The part carries a 2 kg engine and generator on rubber mounts in a drone. Coordinates in mm: x right of the crank's axis, y forward of the cylinder.

1. Engine feet, 33 below the crank, tapped M5: (±16, -10), (±16, 34).
2. Rubber mounts with M4 studs pointing up: (-45, 82), (55, 82), (-22, -46), (55, -46). The worst one sees 40 N up or down.
3. The generator's drum, 74 across, lies on the crank's axis from y = 52 forward.
4. At launch the set is thrown aft with 200 N. Two round rubber stops, 15 across, wait with their faces at y = -58.2, at x = -27 and 55. They should touch after 1 to 1.5 mm.
5. A throttle servo's bracket takes two M3 screws at (-39, -22) and (-39, -39).
6. The set lifts straight up past a tube whose front is at y = -60.

Fifty a year, in a hot, oily bay.

All seats lie in one plane, so a flat plate will do. It is laser-cut from 3.42 mm 6061-T6, 116 x 148 mm overall, with four arms that reach out to the mounts.

The drum hangs 4 mm below the engine's feet, so the front is a fork with open space between its arms. The thinnest front arm is 16.7 mm wide, about 50 mm from its mount. With 40 N that gives 40 x 50 / (16.7 x 3.42² / 6) = 61 MPa, under a quarter of the alloy's yield strength.

The rear arms end square at y = -57. That leaves 1.2 mm to the stops and 3 mm to the tube, so the set can be lifted out. Each arm meets its rubber with at least 10 mm of straight edge. The bracket's M3 threads are tapped in the plate itself. Two windows save about 11 g.

The model, in CadQuery:

```python
"""Cradle."""

import cadquery as cq

M4_CLEAR = 4.5
M5_CLEAR = 5.5
FIREWALL_S = 482.5
ENGINE_S = 399
SHIELD_T = 0.3
CRADLE_T = 3.42
BUMPER_L = 25
BUMPER_GAP = 1.2
BUFFERS = [(-45, 82), (-22, -46), (55, 82), (55, -46)]  # from the crank's axis and the cylinder's plane; all lie ahead of the tube at y = -60, so that the set lifts out
FEET = [(x, y) for x in (-16, 16) for y in (-10, 34)]
THROTTLE_SERVO_X = -39


def window(u0, u1, v0, v1, radius):
    return (
        cq.Workplane("XY")
        .center((u0 + u1) / 2, (v0 + v1) / 2)
        .rect(abs(u1 - u0), abs(v1 - v0))
        .extrude(CRADLE_T)
        .edges("|Z")
        .fillet(radius)
    )


BRACKET_HOLES = [(THROTTLE_SERVO_X, -22), (THROTTLE_SERVO_X, -39)]

rear = ENGINE_S - FIREWALL_S + SHIELD_T + BUMPER_L + BUMPER_GAP
cradle = (
    cq.Workplane("XY")
    .polyline([(-49, rear), (-13, rear), (-8, -22), (22, -22), (46, rear), (64, rear), (64, -40), (30, 2), (30, 26), (64, 76), (64, 91), (48, 91), (22, 44), (-24, 44), (-34, 91), (-52, 91)])
    .close()
    .extrude(CRADLE_T)
    .edges("|Z")
    .fillet(5)
    .cut(window(-42, -27, -4, 34, 6))
    .cut(window(-14, 14, -1, 25, 6))
)
for places, d in ((BUFFERS, M4_CLEAR), (FEET, M5_CLEAR), (BRACKET_HOLES, 3)):
    cradle = cradle.faces(">Z").workplane(origin=(0, 0, 0)).pushPoints(places).hole(d)

result = cradle
```
